Base of a tabletop robot; ten a year. Datum: table under the axle's middle, x forward, z up, mm.
- Motors: 42.3 square, faces y ±63, axis z 50, 50 °C. Metal feet at z 19: M3 from below (±8, ±43), locating holes 4.2 at (±16, ±43). 33 N up per wheel.
- Cross plate, underside z 72: M3 (27, ±48), (−16.5, ±19). Its screws (−14, ±10.5), (0, ±16) are driven from below.
- Castor: x 106, cup 24, three M3 on 36, one ahead, spacer top z 16.
- Battery 56 × 67 × 19 at x 61; strap M3 at y ±40, z 39.5.
- Board z 58: M3 (40 and 96, ±43).
- Cover: inner nose x 132; M3 from below (112.5, ±39).
- Rear: switch 13 × 19.2, z 56; socket 8.3, z 32.
- USB lead, plug 12 × 6.4, rises at (109, −26), tied there. Clip: M3 (85.4, −40), (89.9, −45.6).

Nearly everything here stands on one level, so I make a flat floor and let all else rise from it. It is printed in PETG on that floor: ten a year pay for no tool, and PETG stands the warm motor feet.

Floor and side walls are 3 mm. The walls reach z 76, but are open round each motor from z 28 up, so that the motors drop in from above. Pegs of 4.0 mm locate their feet. The cross plate's four towers are webbed to the walls, because a 53 mm post alone would bend.

A 10 mm kerb holds the battery with 0.3 mm of play. The board's posts are cones, 12 mm at the foot and 8 at the top. Brass inserts take the screws that thread into the chassis. Holes of 8 mm pass the driver for the cross plate's screws, and slots under the motors let air in.

The rear wall is thinned to 2 mm for the switch's catches. The USB lead's slot is 15 × 8 mm, which passes the plug; a post beside it has an eye for a cable tie.

CAD program (CadQuery, mm):

```python
"""Chassis."""

import math
import cadquery as cq

FIT = 0.2  # between a print and what lies in it
SLIDE = 0.3  # between prints that slide
LEAD_IN, HOLE_LEAD_IN = 0.5, 0.3
M3_CLEAR = 3.4
INSERT_D = 4
INSERT_HOLE_L = 8
BOSS_D = 9
CLINCH_HOLE = 4.2
PAD_SQUEEZED = 1.5
MOTOR_S = 42.3
MOTOR_L = 34
MOTOR_Y = 63  # front face
MOTOR_BACK = MOTOR_Y - MOTOR_L
MOUNT_T = 2
MOUNT_HOLE_Y = 14
MOUNT_NUT_X = 8
MOUNT_PEG_X = 16
HALF_W = 65
FLOOR_Z, CHASSIS_TOP = 16, 76
CHASSIS_REAR, CHASSIS_FRONT, CHASSIS_EDGE = -24.5, 53.8, 0.7
WALL = 3  # floor and walls
FLOOR_TOP = FLOOR_Z + WALL
REAR_INSIDE = -MOTOR_S / 2 - FIT
BAY_FRONT, BAY_SILL = 25, 28  # the side wall's opening round the motor's face
FLOOR_VENT_Y, FLOOR_VENT = 56, (32, 6)  # air comes in under each motor
SIDE_HOLE_X, SIDE_HOLE_Z, SIDE_HOLE_D = 19.3, 21.5, 2.5
BRIDGE_T = 4
BRIDGE_Z = CHASSIS_TOP - BRIDGE_T
BRIDGE_SCREWS = [(x, side * y) for x, y in ((27, 48), (-16.5, 19)) for side in (-1, 1)]
NECK_SCREW_Y = 16
NECK_SCREWS = [(x, side * y) for x, y in ((-14, 10.5), (0, NECK_SCREW_Y)) for side in (-1, 1)]
ACCESS_D = 8  # for the driver of the cross plate's screws
SWITCH_Z, SWITCH_CUT, SWITCH_PANEL = 56, (13, 19.2), 2  # cut-out of a 21 x 15 rocker switch
JACK_Z, JACK_HOLE = 32, 8.3  # M8 barrel socket
SHELL_WALL = 2
SHELL_NOSE = 134
NOSE_R, NOSE_BOW = 67, 42  # the nose's radius, and its half angle
SHELL_GAP = 0.4
SHELL_SCREWS = [(112.5, side * 39) for side in (-1, 1)]  # from below, into the cover
CASTOR_X = 106
CASTOR_CUP = 24
CASTOR_PCD = 36
CASTOR_HOLE = CASTOR_CUP + 1
CASTOR_SCREWS = [(CASTOR_X + CASTOR_PCD / 2 * math.cos(math.radians(a)), CASTOR_PCD / 2 * math.sin(math.radians(a))) for a in (0, 120, 240)]
PACK_X = 61
PACK = (56, 67, 19)
KERB_T, KERB_H, LOW_BOSS_H = 1.6, 10, 5
STRAP_Y = 40
STRAP_Z = FLOOR_TOP + PACK[2] + PAD_SQUEEZED
USB_AT, USB_ANGLE = (76.8, -51.6), 39  # front of the grip, and the way its cable leaves
USB_A_GRIP = (16, 8, 19)
USB_CABLE = 3.5
CLIP_AT = 14
CLIP_ROOF = 2.5
CLIP_SCREW_Y = 3.6
USB_RISE_AT, USB_SLOT, USB_SLOT_EDGE = (109, -26), (15, 8), 1  # where the lead rises from the floor, and the slot that passes its USB-C plug
TIE_POST, TIE_POST_WEB, TIE_POST_SILL = (10, 4.5, 16), 3.5, 8  # the lead is tied to a post at the slot's end
LEAD_TIE_W = 3.6
LEAD_TIE_T = 1.2
USB_Z = FLOOR_Z - CLIP_ROOF - USB_A_GRIP[1] / 2
BOARD_X, BOARD_Z = 68, 58
BOARD_SCREWS = [(x, y) for x in (-28, 28) for y in (-43, 43)]
POST_D, POST_FOOT = 8, 12
SERVICE = cq.Location((*USB_AT, USB_Z), (0, 0, 1), USB_ANGLE)
TIE_POST_X, TIE_POST_Y = USB_RISE_AT[0] + USB_CABLE / 2, USB_RISE_AT[1]


def point(frame, *at):
    return (frame * cq.Location(at)).toTuple()[0]


def polar(radius, degrees):
    return radius * math.cos(math.radians(degrees)), radius * math.sin(math.radians(degrees))


CLIP_SCREWS = [point(SERVICE, CLIP_AT, side * CLIP_SCREW_Y, 0)[:2] for side in (-1, 1)]
POSTS = [(BOARD_X + x, y) for x, y in BOARD_SCREWS]
STRAP_SCREWS = [(PACK_X, side * STRAP_Y) for side in (-1, 1)]
MOUNT_SCREWS, MOUNT_PEGS = ([(end * x, side * (MOTOR_BACK + MOUNT_HOLE_Y)) for side in (-1, 1) for end in (-1, 1)] for x in (MOUNT_NUT_X, MOUNT_PEG_X))


def level(z):
    return cq.Workplane("XY", origin=(0, 0, z))


def block(x0, x1, y0, y1, z0, z1):
    """A box between limits."""
    return (
        cq.Workplane("XY")
        .box(abs(x1 - x0), abs(y1 - y0), abs(z1 - z0))
        .translate(((x0 + x1) / 2, (y0 + y1) / 2, (z0 + z1) / 2))
    )


def boss(x, y, height):
    return cq.Workplane("XY", origin=(x, y, FLOOR_TOP)).circle(BOSS_D / 2).extrude(height)


def seat(body, workplane, places, d, depth):
    """Holes with a lead-in, at places on a workplane."""
    return body.copyWorkplane(workplane).pushPoints(places).cskHole(d, d + 2 * HOLE_LEAD_IN, 90, depth)


def plan(z, rear, half=HALF_W, tip=SHELL_NOSE, radius=NOSE_R, inset=0.0):
    """The base's outline at a height: straight sides, round corners and a bowed nose."""
    half, nose = half - inset, radius - inset
    centre = tip - radius
    corner = (half - polar(nose, NOSE_BOW)[1]) / (1 - polar(1, NOSE_BOW)[1])
    x = centre + polar(nose - corner, NOSE_BOW)[0]
    bow_x, bow_y = polar(nose, NOSE_BOW)
    mid_x, mid_y = polar(corner, (NOSE_BOW + 90) / 2)
    mid_x, mid_y = x + mid_x, half - corner + mid_y
    return (
        level(z)
        .moveTo(x, -half)
        .lineTo(rear, -half)
        .lineTo(rear, half)
        .lineTo(x, half)
        .threePointArc((mid_x, mid_y), (centre + bow_x, bow_y))
        .threePointArc((centre + nose, 0), (centre + bow_x, -bow_y))
        .threePointArc((mid_x, -mid_y), (x, -half))
        .close()
    )


chassis = plan(FLOOR_Z, CHASSIS_REAR, inset=SHELL_WALL + SHELL_GAP).extrude(WALL)

# side and rear walls
walls = (
    block(CHASSIS_REAR, CHASSIS_FRONT, -HALF_W, HALF_W, FLOOR_Z, CHASSIS_TOP)
    .cut(block(REAR_INSIDE, CHASSIS_FRONT, WALL - HALF_W, HALF_W - WALL, FLOOR_Z, CHASSIS_TOP))
    .edges("|X and >Z")
    .edges("<Y or >Y")
    .chamfer(CHASSIS_EDGE)
)
chassis = chassis.union(walls)

# the bridge's towers, each webbed to a wall
for x, y in BRIDGE_SCREWS[:2]:
    web = block(x - WALL / 2, x + WALL / 2, y, math.copysign(HALF_W - WALL, y), FLOOR_TOP, BRIDGE_Z)
    chassis = chassis.union(boss(x, y, BRIDGE_Z - FLOOR_TOP).union(web))
for x, y in BRIDGE_SCREWS[2:]:
    tower = (
        level(FLOOR_TOP)
        .moveTo(REAR_INSIDE, y - BOSS_D / 2)
        .lineTo(x, y - BOSS_D / 2)
        .threePointArc((x + BOSS_D / 2, y), (x, y + BOSS_D / 2))
        .lineTo(REAR_INSIDE, y + BOSS_D / 2)
        .close()
        .extrude(BRIDGE_Z - FLOOR_TOP)
    )
    chassis = chassis.union(tower)

for side in (-1, 1):
    chassis = chassis.cut(block(REAR_INSIDE, BAY_FRONT, side * (HALF_W - WALL), side * HALF_W, BAY_SILL, CHASSIS_TOP))
chassis = chassis.cut(
    cq.Workplane("XZ").moveTo(SIDE_HOLE_X, SIDE_HOLE_Z).circle(SIDE_HOLE_D / 2).extrude(HALF_W, both=True)
)

# pegs that line up the motor brackets
pegs = (
    level(FLOOR_TOP)
    .pushPoints(MOUNT_PEGS)
    .circle((CLINCH_HOLE - FIT) / 2)
    .extrude(MOUNT_T + LEAD_IN)
    .edges(">Z")
    .chamfer(LEAD_IN)
)
chassis = chassis.union(pegs)

# the battery's kerb, then bosses and posts
kerb = (
    cq.Workplane("XY", origin=(PACK_X, 0, FLOOR_TOP))
    .rect(PACK[0] + 2 * (SLIDE + KERB_T), PACK[1] + 2 * (SLIDE + KERB_T))
    .rect(PACK[0] + 2 * SLIDE, PACK[1] + 2 * SLIDE)
    .extrude(KERB_H)
)
kerb = kerb.newObject(kerb.faces(">Z").val().innerWires()[0].Edges()).chamfer(LEAD_IN)
chassis = chassis.union(kerb)
for x, y in CASTOR_SCREWS + CLIP_SCREWS:
    chassis = chassis.union(boss(x, y, LOW_BOSS_H))
for x, y in STRAP_SCREWS:
    chassis = chassis.union(boss(x, y, STRAP_Z - FLOOR_TOP))
for x, y in POSTS:
    post = cq.Solid.makeCone(POST_FOOT / 2, POST_D / 2, BOARD_Z - FLOOR_TOP, cq.Vector(x, y, FLOOR_TOP))
    chassis = chassis.union(cq.Workplane(obj=post))

for places, z in ((BRIDGE_SCREWS, BRIDGE_Z), (STRAP_SCREWS, STRAP_Z), (POSTS, BOARD_Z)):
    chassis = seat(chassis, level(z), places, INSERT_D, INSERT_HOLE_L)
underside = cq.Workplane(cq.Plane(origin=(0, 0, FLOOR_Z), xDir=(1, 0, 0), normal=(0, 0, -1)))  # its y runs backwards
chassis = seat(chassis, underside, [(x, -y) for x, y in CASTOR_SCREWS + CLIP_SCREWS], INSERT_D, WALL + LOW_BOSS_H)

# holes in the floor
floor_holes = (
    level(FLOOR_Z)
    .pushPoints(SHELL_SCREWS + MOUNT_SCREWS)
    .circle(M3_CLEAR / 2)
    .pushPoints([(0, -FLOOR_VENT_Y), (0, FLOOR_VENT_Y)])
    .slot2D(*FLOOR_VENT)
    .pushPoints(NECK_SCREWS)
    .circle(ACCESS_D / 2)
    .pushPoints([(CASTOR_X, 0)])
    .circle(CASTOR_HOLE / 2)
    .extrude(WALL + LOW_BOSS_H)
)
chassis = chassis.cut(floor_holes)

# the service lead's slot, broken below where the lead bends over it
slot_x0, slot_y0, slot_y1 = TIE_POST_X - USB_SLOT[0], TIE_POST_Y - USB_SLOT[1] / 2, TIE_POST_Y + USB_SLOT[1] / 2
slot = block(slot_x0, TIE_POST_X, slot_y0, slot_y1, FLOOR_Z, FLOOR_TOP).edges("|Z").fillet(USB_CABLE / 2)
chassis = (
    chassis.cut(slot)
    .edges(
        cq.selectors.BoxSelector(
            (slot_x0 - 0.5, slot_y0 - 0.5, FLOOR_Z - 0.5),
            (TIE_POST_X + 0.5, slot_y1 + 0.5, FLOOR_Z + 0.5),
            boundingbox=True,
        )
    )
    .chamfer(USB_SLOT_EDGE)
)

# its post, with an eye for the tie
tie_y0, tie_y1 = TIE_POST_Y - TIE_POST[1] / 2, TIE_POST_Y + TIE_POST[1] / 2
eye_x, eye_z = TIE_POST_X + TIE_POST_WEB, FLOOR_TOP + TIE_POST_SILL
tie_post = (
    block(TIE_POST_X, TIE_POST_X + TIE_POST[0], tie_y0, tie_y1, FLOOR_TOP, FLOOR_TOP + TIE_POST[2])
    .edges("|Y and >Z")
    .chamfer(2 * LEAD_IN)
    .cut(block(eye_x, eye_x + LEAD_TIE_T + 1, tie_y0, tie_y1, eye_z, eye_z + LEAD_TIE_W + 1))
)
chassis = chassis.union(tie_post)

# switch and charge socket
chassis = chassis.cut(
    cq.Workplane("YZ", origin=(CHASSIS_REAR, 0, 0))
    .moveTo(0, SWITCH_Z)
    .rect(*SWITCH_CUT)
    .moveTo(0, JACK_Z)
    .circle(JACK_HOLE / 2)
    .extrude(2 * WALL)
)
# the wall is thinned for the switch's catches
chassis = chassis.cut(
    cq.Workplane("YZ", origin=(CHASSIS_REAR + SWITCH_PANEL, 0, 0))
    .moveTo(0, SWITCH_Z)
    .rect(SWITCH_CUT[0], SWITCH_CUT[1] + 2 * WALL)
    .extrude(WALL)
)

result = chassis
```
